A 1000 V terminal block, 25 mm wide, is shut by this second housing half, which covers a 20.2 mm wide live insert and supports one side of two levers with 9.4 mm bores and 16.5 mm hubs. The insert is located by its spring axles, of 8.2 mm bore at y ±33, z 54, and by windows up to z 35.7 in its busbar, 10.8 mm long at y ±22.4 and 3.6 mm long at y 0. A 2.3 mm test plug with a 5.2 mm collar enters each end along the seam, sloping down at 40° until its tip is at y ±40.7, z 46.7. With y along the cables from the rail's centre and z up from the panel, the main half offers pegs 5 mm long, of 2.8 mm at y ±43.4, z 68.7 and 6.2 mm at the lever pivots, y ±21, z 84.5; seam tongues 1.2 thick and 6 high; four barbed spring arms near y ±42, z 18 and y ±45, z 77, catching 10.35 mm from the seam; and a foot that reaches 7.4 mm past the seam up to z 17, with a rigid hook at the rail's -y lip and, at the +y lip, a catch on two 1.2 mm straps that springs outward. A cable pull of 351 N along y must be stopped against the rail's lip, whose edge is at y 17.5, z 6.5 to 7.5; 100,000 are needed a year.

PA6 V0 insulates, and moulding along the rail's direction forms sockets, grooves and snap windows without a slide.

The peg sockets are 0.2 mm wider than the pegs, and the tongue grooves have 0.15 mm on each side. Beside each window an inner pad ends 10.3 mm from the seam, so the barb drops in behind it with 0.05 mm to spare. Half journals of 9.2 mm complete the lever pivots.

Below z 17 the inside is cut back to 7.5 mm from the seam, to clear the main half's foot. A solid shoulder stands there at y 17.65, 0.15 mm from the rail's lip, and stops the block sliding toward -y; the main half's rigid hook takes a pull the other way. It meets the lip over only 2.8 x 1 mm: the full 351 N would mean 125 MPa and a dent, for moist PA6 yields at about 45 MPa. The main half's catch springs away and takes next to nothing, and friction can't be counted on, so the shoulder as drawn is too weak. Before it is made, it must grow to 9 mm wide, from 3.5 mm off the seam out to the side face, and to 4.5 mm thick along y, with the main half's catch cut back to 3.4 mm past the seam: 351 N over 9 x 1 mm is 39 MPa. That needs a test.

The part in build123d (millimetres):

```python
"""Side closure."""

from math import cos, radians, sin
from build123d import *

DRAFT, CORNER_R, LEAD_IN = 0.5, 0.4, 0.5
RAIL_H = 7.5
HALF_W, END, WALL = 12.5, 52.75, 2.2
ROOM = HALF_W - WALL  # seam to the inside of a side wall
CHEEK = 8.5  # seam to the faces that guide levers and springs
LAP_X, LAP_Z = 7.5, 17  # the foot reaches past the seam, behind the closure's skirt
LEVER_AT, LEVER_JOURNAL, LEVER_SEAT = (21, 84.5), 9.2, 85
SPRING_AT, SPIGOT_D, SPIGOT_L = (33, 54), 7.8, 4.8  # spigots enter the springs' steel axles
JOURNAL_CORE, CORE_DEPTH, DIMPLE = 6.5, 5.5, 8.5
PEGS = [((43.4, 68.7), 3, 3), (LEVER_AT, 6.4, 3.6)]
PEG_L = 5
BLIND_AT, BLIND_D, BLIND_WALL = (37.7, 23.5), 3.6, 1.4
SNAPS = [(Location((40.5, 18), 0), 7, 4, 1.2), (Location((44.7, 77.5), 90), 5.6, 2.6, -1)]  # window: place, length, width; where its arm begins
SNAP_T = 1.5
FRONT = 45.3  # the wall under the lever's head
MARKER_SEAT = [(0, 100), (4.7, 100), (4.7, 98.7), (7, 98.7), (6.7, 97), (15.3, 97), (15, 98.7), (17.4, 98.7), (17.4, 100.9)]
SHOULDER = [MARKER_SEAT[-1], (37, 98.3), (END, 90.5)]
TICKS, TICK_W = [(36.4, 98.5), (37.8, 98), (39.2, 97.5)], 0.6  # on cheeks and lever; they line up when it is closed
LEVER_WINDOW = [(19.5, 103), (19.5, 90), (40, LEVER_SEAT), (FRONT, LEVER_SEAT), (FRONT, 78), (55, 78), (55, 103)]
END_RECESS = [(55, 79.4), (42.2, 79.4), (42.2, 71.8), (44.5, 71.8), (46.3, 70), (46.3, 67.3), (44.5, 65.6), (42.2, 65.6), (42.2, 63.2), (46.2, 58.2),
              (47.6, 58.2), (52.3, 62.4), (52.3, 50), (55, 50)]  # round the peg boss and the test socket
ROOF = [(0, 98.2), (2.9, 98.2), (5, 95.5), (15.6, 95.5), (17, 97.2), (18, 97.4), (19.2, 99.2), (28, 98.5), (36, 96.5), (42.5, 93.8)]
DETENT_RIB = [(42.5, 81.5), (37.4, 74.8), (38.3, 72.5)]  # the lever's bead clicks past it
BACK_WALL = [(38.3, 62.2), (40.9, 59.6), (42.4, 56.5), (42.4, 51), (43.3, 49.4), (39.4, 46.1), (38.2, 45.6)]  # cradles the springs
BED = [(38.2, 25.5), (0, 25.5)]  # under the busbar
TONGUE, TONGUE_T, TONGUE_H, TONGUE_PLAY = [(40.2, 72), (40.2, 63.2), (44.5, 58), (44.5, 52.3)], 1.2, 6, 0.15
FUNNEL = [(38, 44.7), (43, 44.7), (52.3, 51), (55, 51), (55, 21.3), (50, 21.3), (41, 27.7), (38, 27.7)]
THROAT = [(37, 8.1, 25.3), (39, 8.1, 25.3), (56, 11.5, 4)]  # y, half width, z of the V's apex
UNDER_FUNNEL = [(50.9, 19.5), (49.6, 19.5), (40.6, 25.9), (39.8, 25.9), (39.8, 23)]
PAWL_STOP_Z, PAWL_STOP = 66, (9.3, 1.8)  # both pawls rest against this bar
KEY_Y, KEY, KEY_TOP, CABLE_STOP = 22.4, (10.4, 11), 35.5, (3.2, 4)  # bosses that key the busbar; the post between the cables' ends
POCKETS = [([(46.6, 80.8), (51, 80.8), (51, 89.5), (46.6, 91.8)], 2.9),
           ([(44, 48.6), (51, 53.4), (51, 59), (44, 52.6)], 5),
           ([(46.4, 50.5), (50.8, 53.5), (50.8, 58.6), (46.4, 54.6)], 8.6),  # its deeper part
           ([(26.4, 32.6), (19.8, 32.6), (18.4, 29.2), (20, 27), (25.2, 26.6)], 3.1)]
GUIDE_ARC, GUIDE_FOOT, GUIDE_DEPTH = [(5.7, 68.5), (14, 67), (22.3, 62)], [(21.5, 60.5), (14.7, 60), (14.7, 55.3), (5.7, 55.3)], 2.4
GUIDE_RIB_AT, GUIDE_RIB = (-9, 55), (2.4, 10)
SKIRT_POCKETS = [((46.1, 8.9), (5.2, 10.6), 3.6), ((31.5, 8.9), (20, 10.6), 0.9), ((-20.2, 16), (15, 5), 0.4)]  # middle, size, depth
GROOVES = [[(39.5, 26.8), (39.5, 56.5), (50.7, 68.3)], [(41.8, 23.3), (41.8, 55.7), (50.7, 65.2)], [(44.3, 55.2), (50.7, 62)], [(44.1, 23.3), (44.1, 47.2)]]
EXTRA_GROOVE, GROOVE_DEPTHS = [(-46.4, 23.3), (-46.4, 48.6)], [(0.5, 70), (1.1, 43)]  # depth, up to z
GROOVE_W = 1  # the thinnest blade of a mould
RECESS = 17.65
FOOT_Z = 2
NOTCH_Y = 19
NOTCH_Z = 11
HEEL_Z = 12
TOE = 50.5
PLUG_TILT = 40
PLUG_OFF = 10.55
PIN_D = 2.3
PLUG_SEAT = 13
PIN_TIP = 1.2
COLLAR_D = 5.2
PLUG_AT = (0, SPRING_AT[0] + PLUG_OFF * sin(radians(PLUG_TILT)), SPRING_AT[1] - PLUG_OFF * cos(radians(PLUG_TILT)))
PLUG_PLACE = Location(PLUG_AT, (PLUG_TILT - 90, 0, 0))
HUB_R = 6.8
OTHER_END = Rot(0, 0, 180)


def side(x):
    return Plane.YZ.offset(x)


def flipped(points):
    """The same points at the other end, in the order that continues an outline."""
    return [(-y, z) for y, z in reversed(points) if y]


def whole(points):
    return [p for p in points if p[0]] + flipped(points)


def both(point):
    return [point, (-point[0], point[1])]


def outline(foot, *gaps):
    with BuildSketch() as sketch:
        with BuildLine():
            Polyline(flipped(MARKER_SEAT) + MARKER_SEAT[1:])
            ThreePointArc(SHOULDER)
            ThreePointArc(flipped(SHOULDER))
            Polyline((-END, SHOULDER[2][1]), (-END, HEEL_Z), (-NOTCH_Y, FOOT_Z), *foot, (TOE, 14), (END, 16), SHOULDER[2])
        make_face()
        for gap in gaps:
            Polygon(gap, align=None, mode=Mode.SUBTRACT)
    return sketch.sketch


CLOSURE_OUTLINE = outline([(-NOTCH_Y, NOTCH_Z), (NOTCH_Y, NOTCH_Z), (NOTCH_Y, FOOT_Z), (TOE, FOOT_Z)])
HEEL_ROOM = flipped(UNDER_FUNNEL) + [(-50.9, 13.4), (-20.8, 4.4)]  # the foot is cored from the seam
CLOSURE_ROOMS = [HEEL_ROOM + [(-20.8, 12.8), (20.8, 12.8), (20.8, 3.8), (41.8, 3.8), (41.8, 15.5), (49.8, 15.5), (50.9, 16.6)] + UNDER_FUNNEL]


def funnel():
    with BuildPart() as hollow:
        for y, half, apex in THROAT:
            with BuildSketch(Plane.XZ.offset(-y)):
                Polygon((0, apex), (half, apex + half), (half, 60), (0, 60), align=None)
        loft(ruled=True)
        with BuildSketch(side(0)):
            Polygon(FUNNEL, align=None)
        extrude(amount=ROOM, dir=(1, 0, 0), taper=DRAFT, mode=Mode.INTERSECT)
        mirror(about=Plane.XZ)
    return hollow.part


def rooms(foot_rooms):
    """What is hollow in a housing half: clamp room, end recesses, foot, lever windows, funnels."""
    deep = [whole(ROOF + DETENT_RIB + BACK_WALL + BED), END_RECESS, flipped(END_RECESS), *foot_rooms]
    with BuildPart() as hollow:
        for room, depth in [(room, ROOM) for room in deep] + [(LEVER_WINDOW, CHEEK), (flipped(LEVER_WINDOW), CHEEK)]:
            with BuildSketch(side(0)):
                Polygon(room, align=None)
                if depth == ROOM:
                    fillet(vertices(), CORNER_R)
            extrude(amount=depth, dir=(1, 0, 0), taper=DRAFT)
        add(funnel())
    return hollow.part


def studs(x, at, d, length, taper=DRAFT):
    """A round post with a lead-in at each end of the block, from x toward -x; also the core pin of a hole."""
    with BuildPart() as posts:
        with BuildSketch(side(x)):
            with Locations(both(at)):
                Circle(d / 2)
        extrude(amount=length, dir=(-1, 0, 0), taper=taper)
        chamfer(edges().group_by(Axis.X)[0], LEAD_IN)
    return posts.part


def tongues(width):
    with BuildSketch(side(0)) as sketch:
        for a, b in zip(TONGUE, TONGUE[1:]):
            SlotArc(Edge.make_line(a, b), width)
        mirror(about=Plane.YZ)
    return sketch.sketch


def test_sockets():
    """For a 2.3 mm plug."""
    with BuildPart() as sockets:
        for d, start in [(PIN_D + 0.2, PIN_TIP - 0.2), (COLLAR_D + 0.3, PLUG_SEAT)]:
            with Locations(PLUG_PLACE, OTHER_END * PLUG_PLACE), Locations((0, 0, start)):
                Cylinder(d / 2, PLUG_SEAT, align=(Align.CENTER, Align.CENTER, Align.MIN))
    return sockets.part


def shell(profile, foot_rooms):
    """What the two housing halves share, from the seam toward +x."""
    with BuildSketch() as guides:
        with BuildLine():
            ThreePointArc(GUIDE_ARC)
            Polyline(GUIDE_ARC[2], *GUIDE_FOOT, GUIDE_ARC[0])
        make_face()
        mirror(about=Plane.YZ)
    with BuildPart() as half:
        with BuildSketch(side(0)):
            add(profile)
        extrude(amount=HALF_W, dir=(1, 0, 0), taper=DRAFT)
        add(rooms(foot_rooms), mode=Mode.SUBTRACT)
        # Lever journals, spigots, bosses behind the blind holes, stops of pawls and cables
        add(studs(ROOM, LEVER_AT, LEVER_JOURNAL, ROOM))
        add(studs(ROOM, SPRING_AT, SPIGOT_D, SPIGOT_L))
        add(studs(ROOM, BLIND_AT, BLIND_D + 2 * BLIND_WALL, SPIGOT_L))
        with BuildSketch(side(ROOM)):
            with Locations((0, PAWL_STOP_Z)):
                SlotOverall(*PAWL_STOP)
            with Locations((0, KEY_TOP)):
                RectangleRounded(*CABLE_STOP, CORNER_R, align=(Align.CENTER, Align.MAX))
        extrude(amount=ROOM, dir=(-1, 0, 0), taper=DRAFT)
        # Thrust rings of the levers, spring guides, busbar keys
        with BuildSketch(side(ROOM)):
            offset(guides.sketch, 1.1, kind=Kind.INTERSECTION)
            with Locations(both(LEVER_AT)):
                Circle(HUB_R)
            with Locations(both((KEY_Y, KEY_TOP))):
                Rectangle(*KEY, align=(Align.CENTER, Align.MAX))
        extrude(amount=ROOM - CHEEK, dir=(-1, 0, 0))
        # Side face: cored journals, blind holes, pockets, grooves
        for at, d in [(LEVER_AT, JOURNAL_CORE), (SPRING_AT, JOURNAL_CORE), (BLIND_AT, BLIND_D), PEGS[0][:2]]:
            add(studs(HALF_W, at, d, CORE_DEPTH, taper=4 if at == SPRING_AT else DRAFT), mode=Mode.SUBTRACT)
        with Locations(side(HALF_W - 2.5)), Locations(both(LEVER_AT)):
            Cone(JOURNAL_CORE / 2 - 0.2, DIMPLE / 2, 2.5, align=(Align.CENTER, Align.CENTER, Align.MIN), mode=Mode.SUBTRACT)
        for pocket, depth in POCKETS:
            with BuildSketch(side(HALF_W)):
                Polygon(pocket, align=None)
                Polygon(flipped(pocket), align=None)
                fillet(vertices(), CORNER_R)
            extrude(amount=depth, dir=(-1, 0, 0), taper=DRAFT, mode=Mode.SUBTRACT)
        with BuildSketch(side(HALF_W)):
            add(guides.sketch)
            with Locations(GUIDE_RIB_AT):
                Rectangle(*GUIDE_RIB, mode=Mode.SUBTRACT)
        extrude(amount=GUIDE_DEPTH, dir=(-1, 0, 0), mode=Mode.SUBTRACT)
        for depth, top in GROOVE_DEPTHS:
            with BuildSketch(side(HALF_W)):
                for path in GROOVES + [flipped(g) for g in GROOVES] + [EXTRA_GROOVE]:
                    for a, b in zip(path, path[1:]):
                        SlotArc(Edge.make_line(a, b), GROOVE_W)
                Rectangle(2 * END, 2 * top, mode=Mode.INTERSECT)
            extrude(amount=depth, dir=(-1, 0, 0), mode=Mode.SUBTRACT)
        with Locations(side(HALF_W)), Locations((0, SPRING_AT[1])):
            Hole(1, 1)
        with BuildSketch(side(HALF_W)):
            with Locations([p for tick in TICKS for p in both(tick)]):
                Circle(TICK_W / 2)
        extrude(amount=HALF_W - CHEEK + 0.5, dir=(-1, 0, 0), taper=DRAFT, mode=Mode.SUBTRACT)
    return half.part


def at_snaps(x, span):
    """A rectangle at each of the four snaps. span turns a snap's sizes into (from, to, width) along its window."""
    with BuildSketch(side(x)) as sketch:
        for place, *sizes in SNAPS:
            start, end, width = span(*sizes)
            with Locations(place), Locations(((start + end) / 2, 0)):
                Rectangle(end - start, width)
        mirror(about=Plane.YZ)
    return sketch.sketch


def foot_lap():
    """The room that the body's foot takes in the closure."""
    with BuildPart() as lap:
        with BuildSketch(side(0)):
            Rectangle(2 * END + 2, 2 * LAP_Z + 0.2)
        extrude(amount=LAP_X, dir=(1, 0, 0), taper=DRAFT)
    return lap.part


with BuildPart() as closure:
    add(shell(CLOSURE_OUTLINE, CLOSURE_ROOMS))
    add(foot_lap(), mode=Mode.SUBTRACT)
    # Grooves and sockets for the body's tongues and pegs
    extrude(tongues(TONGUE_T + 2 * TONGUE_PLAY), TONGUE_H + TONGUE_PLAY, dir=(1, 0, 0), taper=DRAFT, mode=Mode.SUBTRACT)
    for at, socket, _ in PEGS:
        add(mirror(studs(0, at, socket, PEG_L + 0.5), Plane.YZ, mode=Mode.PRIVATE), mode=Mode.SUBTRACT)
    add(test_sockets(), mode=Mode.SUBTRACT)
    # Snap windows
    pads = at_snaps(ROOM, lambda length, width, arm: (-length / 2 - 1.2, arm + SNAP_T + 2, width + 2.6))
    extrude(pads, ROOM - CHEEK, dir=(-1, 0, 0))
    windows = at_snaps(HALF_W, lambda length, width, arm: (-length / 2, length / 2, width))
    extrude(windows, WALL, dir=(-1, 0, 0), mode=Mode.SUBTRACT)
    passages = at_snaps(ROOM, lambda length, width, arm: (arm - 0.15, arm + SNAP_T + 0.8, width))
    extrude(passages, ROOM - CHEEK, dir=(-1, 0, 0), mode=Mode.SUBTRACT)
    # A rigid shoulder takes the rail's lip, so that a pull on a cable doesn't open the catch
    with BuildSketch(side(LAP_X)):
        Polygon((RECESS, NOTCH_Z + 1), (RECESS, RAIL_H - 2), (NOTCH_Y + 1, FOOT_Z + 0.5), (NOTCH_Y + 1, NOTCH_Z + 1), align=None)
    extrude(amount=ROOM - LAP_X, dir=(1, 0, 0), taper=DRAFT)
    # Skirt: pocket beside the catch, sunk panel, rating field
    for at, size, depth in SKIRT_POCKETS:
        with BuildSketch(side(HALF_W)):
            with Locations(at):
                RectangleRounded(*size, 0.6)
        extrude(amount=depth, dir=(-1, 0, 0), taper=DRAFT, mode=Mode.SUBTRACT)
    mirror(about=Plane.YZ, mode=Mode.REPLACE)

result = closure.part
```
